- Carries the two ball bearings of a wafer aligner's vertical spindle, which turns at 60 rpm. Wobble here shows up at the wafer's rim.
- Datum: the deck's top face, on the spindle's axis, z up.
- Bearings: 24 mm outside, 6 mm wide. The lower one sits 1 mm deep in the deck, which centres it, and reaches z = 5. The upper one lies from z = 33.5 to 39.5.
- A wave washer, 23.6 mm outside and 19.6 inside, lies on the upper outer ring. It gives its 35 N of preload at a height of 1.2 mm.
- The spindle has a shoulder 19 mm in diameter from z = 41 to 45. A chuck 48 mm in diameter turns above z = 45. Its drive pin reaches down to z = 43.2, and out to 10.35 mm from the axis.
- The deck is 46 mm wide. A motor stands 36 mm behind the axis.
- The belt pulls sideways with 20 N at z = -19.5.
- Clean air flows downward; 15 to 35 °C.
- 300 a year.

Both bearings must share one axis. They sit in a single straight 24 mm bore, finished in one setting on the lathe, so their alignment doesn't depend on a second clamping. The lower ring stands 5 mm out of the deck and enters the same bore, which centres the housing without pins.

The bore ends at z = 40.7. That leaves the wave washer its 1.2 mm, and it presses both bearings down against the deck. The lip above has a 21 mm hole: small enough to hold the washer, and 1 mm clear of the turning shoulder. Its top, at z = 42.7, stays 2.3 mm below the chuck and 0.5 mm below the chuck's drive pin.

The wall is 3 mm. The belt loads the upper bearing with 20 x 21.5 / 34.5 = 12.5 N, which bends the tube at the flange by about 0.3 MPa, so aluminium is ample.

The 44 mm flange fits the deck's width. Its four M3 screws lie on a 37 mm circle, where their 5.5 mm heads just clear the tube.

CAD program (build123d, mm):

```python
"""Spindle housing."""

from build123d import *

UP = (0, 0, 1)
RIGHT = (1, 0, 0)
REAR = (0, 1, 0)
SIDES = (-1, 1)
CLEARANCE = {2.5: 2.9, 3: 3.4, 4: 4.5, 5: 5.5}
EDGE_BREAK = 0.3
CARRIAGE_Z = 114
CARRIAGE_H = 35
LIFT_STROKE = 15
PLATE_Z = CARRIAGE_Z + CARRIAGE_H
PLATE_T = 6
PLATE_TOP = PLATE_Z + PLATE_T
CYLINDER_L = 37
PISTON_ROD_OUT = 3.5
PISTON_ROD_TOP = PLATE_TOP + CYLINDER_L + PISTON_ROD_OUT + LIFT_STROKE
FLOAT_FLANGE_T = 14
DECK_Z = PISTON_ROD_TOP + FLOAT_FLANGE_T
DECK_T = 6
DECK_TOP = DECK_Z + DECK_T
SPINDLE_BEARING = (12, 24, 6, 15.8)  # 6901: bore, outside, width, inner ring
LEAD_IN = 0.5
LOWER_BEARING_Z, SPACER_L = DECK_TOP - 1, 28.5  # the lower outer ring pilots the housing on the deck
UPPER_BEARING_Z = LOWER_BEARING_Z + SPINDLE_BEARING[2] + SPACER_L
BEARINGS_TOP = UPPER_BEARING_Z + SPINDLE_BEARING[2]
WAVE_H = 1.2
HOUSING_D, HOUSING_LIP, HOUSING_THROAT, HOUSING_FLANGE_D, HOUSING_FLANGE_T, HOUSING_PCD = 30, 2, 21, 44, 4, 37
HOUSING_HOLES = [(i * HOUSING_PCD / 8 ** 0.5, j * HOUSING_PCD / 8 ** 0.5) for i in SIDES for j in SIDES]


def at(point, way=UP, across=None):
    """A place whose z points along way, and whose x along across."""
    across = across or (REAR if way[0] else RIGHT)
    return Location(Plane(origin=point, x_dir=across, z_dir=way))


def turned(*profile):
    """Revolves a closed profile of (diameter, z) about z."""
    with BuildSketch(Plane.XZ) as section:
        Polygon(*[(d / 2, z) for d, z in profile], align=None)
    revolve(section.sketch, Axis.Z)


def drilled(points, face, d, depth):
    """Holes into the face that looks along face."""
    with Locations(*[at(p, face) for p in points]):
        Cylinder(d / 2, depth, align=(Align.CENTER, Align.CENTER, Align.MAX), mode=Mode.SUBTRACT)


def rims(piece):
    """The outer edges of the lowest and the highest face."""
    faces = piece.faces().filter_by(Axis.Z).sort_by(Axis.Z)
    return faces[0].outer_wire().edges() + faces[-1].outer_wire().edges()


def on(points, z):
    return [(x, y, z) for x, y in points]


seat, bore = BEARINGS_TOP + WAVE_H - DECK_TOP, SPINDLE_BEARING[1]  # H7
with BuildPart() as housing:
    turned((bore, LEAD_IN), (bore + 2 * LEAD_IN, 0), (HOUSING_FLANGE_D, 0), (HOUSING_FLANGE_D, HOUSING_FLANGE_T), (HOUSING_D, HOUSING_FLANGE_T),
           (HOUSING_D, seat + HOUSING_LIP), (HOUSING_THROAT, seat + HOUSING_LIP), (HOUSING_THROAT, seat), (bore, seat))
    chamfer(rims(housing), EDGE_BREAK)
    drilled(on(HOUSING_HOLES, HOUSING_FLANGE_T), UP, CLEARANCE[3], HOUSING_FLANGE_T)

result = housing.part
```
